Two guide posts hang under a vacuum chamber, and a table drive slides on them by 50 mm. This part closes the posts' lower ends and supports the lead screw.

Positions are (right, rear) in mm from the table's axis. The posts' end faces are the height datum.

- Posts: 20 in diameter with M8 threads in their ends, at (±95, 0).
- The drive's ball bushes, 32 outside, run on the posts and come to rest on this part at the bottom of the stroke.
- Lead screw at (-70, -88): journal 25, thrust bearing 25 × 42 × 11 under a collar at +11. The motor's face is at -15, with four M4 screws on a 70 circle. Thrust up to 2100 N.
- Two parts of the drive pass through: a round hood of 80 on the axis, and a post 20 square at (72.7, -67.3).
- A sensor bar stands against the front at 70 right, its back at -135. It has two M4 screws 16 apart, at -7.5 in height.
- 20 a year.

The part is a bridge between two posts, with a third in front and the screw's thrust between them. A plate of 6061-T6 is milled to 240 × 240 × 15 mm, and its front 40 mm is only a tongue, 70 mm wide, at the left. The thickness is what lies between the thrust bearing and the motor's face.

The bearing rests on the top face round a 25.5 mm hole for the journal, and the motor screws up against the underside. Plain 9 mm holes take the M8 bolts into the posts. The solid metal round the two at (±95, 0) is the lower stop for the bushes.

A 90 mm hole lets the hood through with 5 mm all round. The square post measures 28.3 mm across its corners, so it gets a 34 mm hole.

Right of the tongue, the front edge is at -135 mm and has two M4 threads for the sensor bar.

The joints to the two posts at (±95, 0) do not hold the screw's thrust alone. On them it tips the plate with 2100 N × 88 mm = 185 N m. A post's end is 18 mm across inside its chamfer, and with its M8 bolt tightened to 12 kN it stays shut only to 12 kN × 2.8 mm = 34 N m, so the two open from about 770 N of thrust if they share it evenly, and the left one from as little as 34 N m / 88 mm = 390 N if it carries nearly all. So a third post of 20 mm stands at (-70, -155), clear of the drive's front edge at -133.5, and the tongue reaches out to -175 mm round it. That post takes 2100 N × 88 / 155 = 1190 N as a straight pull, a tenth of its bolt's 12 kN, and the other two share the remaining 910 N.

The chamber's designer is asked for this post, the same as the other two and of the same length, and for an M10 thread 19 mm deep in the underside of the chamber's base plate to take its stud. An 8 mm cable between two control chassis is laid out through the place of the tongue's front left corner, so it must be led under the tongue instead.

The plate bends most at the screw, 67 mm behind the third post. With 50 mm of width counted to each side of the screw, less the 25.5 mm hole, that makes 1190 N × 67 mm / (74.5 × 15² / 6) = 29 MPa, about a tenth of the alloy's yield of 276 MPa.

CAD program (OpenSCAD, mm):

```openscad
// Lift base. z = 0 is its underside; the posts' end faces, the height datum, lie on z = 15.

$fn = 96;

SMALL_MOTOR_SCREW_CIRCLE = 70;
CARRIAGE_T = 15;
LIFT_POSTS = [[-95, 0], [95, 0]];
FRONT_POST = [-70, -155];  // carries no bush; it keeps the screw's thrust from tipping the plate
TONGUE_SIDE = FRONT_POST[0] + 20;
TONGUE_FRONT = FRONT_POST[1] - 20;
TONGUE_FILLET = 10;
LIFT_SCREW = [-70, -88];
UNION_ANGLE = -45;
UNION_POST = [99, 3.8];
LIFT_FRONT = -135;
SENSOR_BAR_X = 70;
SENSOR_BAR_SCREWS = [for (x = [-8, 8]) [x, CARRIAGE_T / 2]];
eps = 0.01;

module block(x0, x1, y0, y1, z0, z1, r) {
    translate([0, 0, z0])
        linear_extrude(z1 - z0)
            offset(r)
                translate([x0 + r, y0 + r])
                    square([x1 - x0 - 2 * r, y1 - y0 - 2 * r]);
}

module drill(d, z0, z1, at = [[0, 0]]) {
    for (p = at)
        translate([p[0], p[1], z0 - eps])
            cylinder(d = d, h = z1 - z0 + 2 * eps);
}

// Blind hole that runs from a point on the front face towards +y.
module cross_drill(d, depth, point) {
    translate(point - [0, eps, 0])
        rotate([-90, 0, 0])
            cylinder(d = d, h = depth + eps);
}

module motor_holes(d, about) {
    translate(about)
        for (angle = [45 : 90 : 315])
            rotate(angle)
                drill(d, 0, CARRIAGE_T, [[SMALL_MOTOR_SCREW_CIRCLE / 2, 0]]);
}

module lift_plate(front) {
    block(-120, 120, front, 65, 0, CARRIAGE_T, r = 15);
    // Tongue round the front post, and the fillet where it leaves the front edge.
    block(-120, TONGUE_SIDE, TONGUE_FRONT, 0, 0, CARRIAGE_T, r = 15);
    difference() {
        block(TONGUE_SIDE - TONGUE_FILLET, TONGUE_SIDE + TONGUE_FILLET,
              front - TONGUE_FILLET, front + TONGUE_FILLET, 0, CARRIAGE_T, r = 1);
        drill(2 * TONGUE_FILLET, 0, CARRIAGE_T, [[TONGUE_SIDE + TONGUE_FILLET, front - TONGUE_FILLET]]);
    }
}

difference() {
    lift_plate(LIFT_FRONT);

    drill(90, 0, CARRIAGE_T);
    drill(9, 0, CARRIAGE_T, LIFT_POSTS);
    drill(9, 0, CARRIAGE_T, [FRONT_POST]);
    drill(25.5, 0, CARRIAGE_T, [LIFT_SCREW]);
    motor_holes(4, LIFT_SCREW);
    rotate(UNION_ANGLE)
        drill(34, 0, CARRIAGE_T, [UNION_POST]);

    for (s = SENSOR_BAR_SCREWS)
        cross_drill(4, 12, [SENSOR_BAR_X + s[0], LIFT_FRONT, s[1]]);
}
```
